Between a steel axle and a plastic robot wheel sits this drive piece. Distances run outward along the axis from the gearbox face. The axle's tail is 10 mm in diameter with two flats 8 mm apart from 10 to 14.4 mm; there it steps down to 5.2 mm, and that step is the seat. The wheel's back face is at 16 mm and has a hexagon socket 10.2 mm across flats and 3 mm deep. The chassis ends at 1.5 mm, with screw heads up to 3.6 mm. The piece passes 0.3 N m when the wheel is held, under a steady clamp of 300 N. Yearly need: 6,000.

Acetal is stiff and tough enough for small drive faces, and a moulding forms the flats and the hexagon in one shot.

A 1.6 mm web rests on the axle's step and fills the space to the wheel. The 300 N clamp bears on about 37 mm² there, or 8 MPa. Behind the web, a sleeve grips the axle's flats over 4 mm with 0.1 mm of play. At 0.3 N m the flats press with about 50 N each near their edges, 6 mm apart.

On the wheel side stands a hexagon 10 mm across flats and 3 mm high, chamfered so that it finds its socket. A 20 mm skirt with a 1.6 mm wall surrounds the sleeve and starts 9 mm from the gearbox face, clear of the chassis and its screw heads. The mould parts at the face that bears on the wheel.

The part in OpenSCAD (millimetres):

```openscad
// Hub. z runs outward to the wheel, from the skirt's open end, which lies 9 from the gearbox face; HUB_Z, SEAT_Z and WHEEL_Z count from the gearbox face.

$fn = 96;

SHEET = 1.5;
CHASSIS_W = 130;
TRACK = 169;
WHEEL_BACK = -5;
HEX = 10;
HEX_DEEP = 3;
HEX_CHAMFER = 0.4;
AXLE_HOLE = 5.3;
LEAD_IN = 0.3;
MOTOR_FRAME_Y = CHASSIS_W / 2 - SHEET;
WHEEL_Z = TRACK / 2 - MOTOR_FRAME_Y;
HUB_D = 20;
HUB_WALL = 1.6;
HUB_SKIRT = 7;
HUB_SLEEVE_L = 4;
HUB_PLAY = 0.1;
HUB_Z = WHEEL_Z + WHEEL_BACK - HUB_SKIRT;
SOCKET_D = 10;
SEAT_Z = HUB_Z + HUB_SKIRT - HUB_WALL;  // the hub rests here
AXLE_FLATS = 8;

web = SEAT_Z - HUB_Z;
mouth = web - HUB_SLEEVE_L;
sleeve = SOCKET_D / 2 + HUB_WALL;
eps = 0.01;

// The axle's section at its two flats.
module flatted(play) {
    intersection() {
        circle(d = SOCKET_D + play);
        square([AXLE_FLATS + play, 2 * SOCKET_D], center = true);
    }
}

// Skirt, web and sleeve, with the groove's inner corners rounded.
module body() {
    rotate_extrude()
        intersection() {
            translate([0, -eps]) square(HUB_D);
            offset(r = -HUB_WALL / 4) offset(delta = HUB_WALL / 4)
                polygon([
                    [0, mouth],
                    [sleeve - 0.1, mouth],
                    [sleeve, web],
                    [HUB_D / 2 - HUB_WALL - 0.1, web],
                    [HUB_D / 2 - HUB_WALL, 0],
                    [HUB_D / 2 - 0.15, 0],
                    [HUB_D / 2, HUB_SKIRT],
                    [0, HUB_SKIRT]
                ]);
        }
}

// Hexagon for the wheel, chamfered at its end.
module hexagon() {
    translate([0, 0, HUB_SKIRT - eps])
        hull() {
            cylinder(r = HEX / 2 / cos(30), h = HEX_DEEP - HEX_CHAMFER + eps, $fn = 6);
            cylinder(r = (HEX / 2 - HEX_CHAMFER) / cos(30), h = HEX_DEEP + eps, $fn = 6);
        }
}

// Socket for the axle, with a lead-in at the sleeve's mouth.
module socket() {
    linear_extrude(web) flatted(HUB_PLAY);
    hull() {
        translate([0, 0, mouth - eps])
            linear_extrude(eps) flatted(HUB_PLAY + 2 * LEAD_IN);
        translate([0, 0, mouth + LEAD_IN])
            linear_extrude(eps) flatted(HUB_PLAY);
    }
}

// Through hole, countersunk from the socket's floor.
module axle_hole() {
    translate([0, 0, web - eps]) {
        cylinder(d = AXLE_HOLE, h = HUB_SKIRT);
        cylinder(r1 = AXLE_HOLE / 2 + LEAD_IN + eps, r2 = AXLE_HOLE / 2, h = LEAD_IN + eps);
    }
}

difference() {
    union() {
        body();
        hexagon();
    }
    socket();
    axle_hole();
}
```
